- Four of these hold the battery deck of a racing quadcopter 35 mm above its floor plate, at the front and rear corners.
- Both plates are carbon with 3.2 mm holes. An M3 screw enters 6 mm from below and another 4.5 mm from above, each tightened to 0.7 N·m, about 1,170 N of pull.
- A propeller of 63.5 mm radius turns beside each front one, its axis 68.7 mm away. The blade must miss by 2 mm.
- A hard landing presses up to 22 N on each.
- Every gram counts, and the frame is used in wet grass.
- 6,000 a year.

The propeller leaves room for a radius of 3.2 mm at most. A 5 mm round post keeps the gap at 2.7 mm and still has 1 mm of wall outside an M3 thread. Tightening is a far heavier load than landing: 1,170 N over 12.6 mm² of wall is 93 MPa, which 6061-T6 bears well.

The post is turned, tapped at both ends, tumbled and anodised. Each thread is 8 mm deep, so neither screw can bottom. The tap drill runs to 11 mm to give the tap room, and the middle stays solid.

Small chamfers break the outer edges, and a 3.4 mm lead-in starts the screw. They leave a seating ring of only 7.5 mm², pressing on the carbon at about 155 MPa, which should be tested. There are no flats, so the post has to be gripped while its first screw is driven.

The part in build123d (millimetres):

```python
"""Standoff."""

from math import radians, tan
from build123d import *

THREAD = 3
PITCH = 0.5
TAP_DRILL = THREAD - PITCH
MOUTH_D = 3.4  # 90 degree lead-in of the holes in metal
BAY_H = 35
POST_D = 5
POST_CHAMFER = 0.2
POST_THREAD = 8
POST_DRILLED = 11
DRILL_POINT = 118
length = BAY_H

mouth = (MOUTH_D - THREAD) / 2
point = TAP_DRILL / 2 / tan(radians(DRILL_POINT / 2))
with BuildPart() as post:
    Cylinder(POST_D / 2, length, align=(Align.CENTER, Align.CENTER, Align.MIN))
    chamfer(post.edges().filter_by(GeomType.CIRCLE), POST_CHAMFER)
    for end, way in ((0, 1), (length, -1)):
        hole = [(0, 0), (MOUTH_D / 2, 0), (THREAD / 2, mouth), (THREAD / 2, POST_THREAD), (TAP_DRILL / 2, POST_THREAD), (TAP_DRILL / 2, POST_DRILLED), (0, POST_DRILLED + point)]
        with BuildSketch(Plane.XZ):
            with BuildLine():
                Polyline([(r, end + way * depth) for r, depth in hole], close=True)
            make_face()
        revolve(axis=Axis.Z, mode=Mode.SUBTRACT)

result = post.part
```
